When the crew hauls on an underwater vehicle's tether, a pull of 1,000 N aft acts 139 mm above the centre line of the rear one of two cross members, and tries to roll it over. Two identical pieces, 170 mm to each side of the middle, must pass that moment on to the front cross member; the members are 25 mm wide and 30 mm high, their facing sides are 307 mm apart, and each has a 9 mm hole at mid-height on the piece's axis. A flat deck lies on top of both members, everything is wetted by sea water, and 120 pieces are needed a year.

The moment is 1,000 × 0.139 = 139 N m, or 70 N m for each piece. At the front member it comes out as a vertical force of about 210 N.

A plain bar does this. I saw it from aluminium flat, 15 mm wide and 30 mm high, to fill the 307 mm gap. It is as high as the members, so it stays flush under the deck and gives the end joint its full lever. Bending stress is 70,000 / (15 × 30² / 6) = 31 MPa.

Each end is tapped M8, 22 mm deep, for one screw through the member. The end face pivots on its edge, 15 mm from the screw, so the screw sees 70 / 0.015 = 4.7 kN, which a stainless M8 holds under preload. Square ends matter more than anything else here, and a saw and a drilling jig give them. The alloy is 6061-T6, anodised after tapping, and the screws are set with medium threadlocker: in sea water, bare aluminium would corrode round their stainless threads.

The model, in CadQuery:

```python
"""Stringer."""

import cadquery as cq

PITCH = {3: 0.5, 4: 0.7, 5: 0.8, 6: 1, 8: 1.25, 10: 1.5}  # ISO metric coarse
DUCT_X = -20
STATION_PITCH = 166
STATIONS = [DUCT_X + k * STATION_PITCH for k in range(-2, 3)]
MEMBER_X = STATIONS[1::2]
MEMBER_W = 25
MEMBER_H = 30
STRINGER_W = 15
STRINGER_L = MEMBER_X[1] - MEMBER_X[0] - MEMBER_W
TAP_D = 8
TAP_DEPTH = 22


def core(d, depth):
    """Diameter and depth of the drill that goes before a tap."""
    return round(d - PITCH[d] + 0.001, 1), depth + 2 * PITCH[d]


stringer = cq.Workplane("XY").box(STRINGER_L, STRINGER_W, MEMBER_H)
for end in (">X", "<X"):  # the bar's front and rear ends
    stringer = (
        stringer.faces(end).workplane().hole(TAP_D, TAP_DEPTH)
        .faces(end).workplane().hole(*core(TAP_D, TAP_DEPTH))
    )

result = stringer
```
